- Electrical pin of a plug-in solenoid coil: the winding's wire ends on it, and it enters a contact in the valve's body.
- Datum: the coil's face against the body; positive into the coil.
- Bobbin: blind hole 1.49 mm, from 5 to 9.2. A second pin stands 3.6 mm away.
- Wire of 0.5 mm is wrapped over 1.5 mm just outside the bobbin and soldered. Resin then covers everything from there to −5.2.
- Contact: takes 1.5 mm pins, from −5.7 to a floor at −11.6.
- 24 V, 1.15 A. The pin must not pull out when the coil is unplugged.
- 80,000 a year.

The contact and the bobbin's hole both call for a 1.5 mm pin, and 80,000 a year calls for heading it from wire. Brass C260 forms cold, conducts and solders.

The pin is 19.5 mm long: 4 mm pressed into the bobbin and the tip at −10.5. It reaches 4.8 mm into the contact and stays 1.1 short of its floor.

A collar, 2.5 across and 0.8 thick, sits against the bobbin. It sets the depth when the pin is pressed in, and once covered in resin it holds the pin against unplugging. It takes up about 2.2 mm of wire, 1.5 diameters, so one blow forms it without buckling. Between the two pins' collars 1.1 mm remains. Chamfers of 0.3 at both ends help the pin into hole and contact.

A smooth pin would be only 0.01 mm larger than the bobbin's hole, less than a moulded hole varies, so it could sit loose while the wire is wrapped and soldered. A straight knurl of 12 ridges, rolled after heading, therefore covers the 3 mm next to the collar on the bobbin's side. At 1.6 mm across it is 0.11 mm larger than the hole, and still 0.06 mm larger if the hole comes out 0.05 mm too wide. The last 1 mm of the pin stays plain and guides it in.

CAD program (CadQuery, mm):

```python
"""Coil pin. z = 0 is its tip in the contact, 10.5 outside the coil's face; z runs into the coil."""

import cadquery as cq

YOKE_Z = 3
FLUX_T = 5
BOBBIN_Z = YOKE_Z + FLUX_T
TOWER_H = 3
PIN_SEAT = 4
COIL_PIN_D = 1.5
COIL_PIN_OUT = 10.5
COIL_PIN_TIP = 0.3
COLLAR_D = 2.5
COLLAR_T = 0.8
KNURL_D = 1.6  # over the ridges that grip the bobbin's hole
KNURL_L = 3
RIDGES = 12
RIDGE_W = 0.2  # across the corners of a square bar, sunk in the pin with one corner out
COIL_PIN_L = COIL_PIN_OUT + BOBBIN_Z - TOWER_H + PIN_SEAT
COLLAR_Z = COIL_PIN_L - PIN_SEAT - COLLAR_T


def rod(d, length, edge):
    return cq.Workplane("XY").circle(d / 2).extrude(length).edges("%CIRCLE").chamfer(edge)


collar = cq.Workplane("XY", origin=(0, 0, COLLAR_Z)).circle(COLLAR_D / 2).extrude(COLLAR_T)

knurl = (
    cq.Workplane("XY", origin=(0, 0, COLLAR_Z + COLLAR_T))
    .polarArray((KNURL_D - RIDGE_W) / 2, 0, 360, RIDGES)
    .polygon(4, RIDGE_W)
    .extrude(KNURL_L)
)

result = rod(COIL_PIN_D, COIL_PIN_L, COIL_PIN_TIP).union(collar).union(knurl)
```
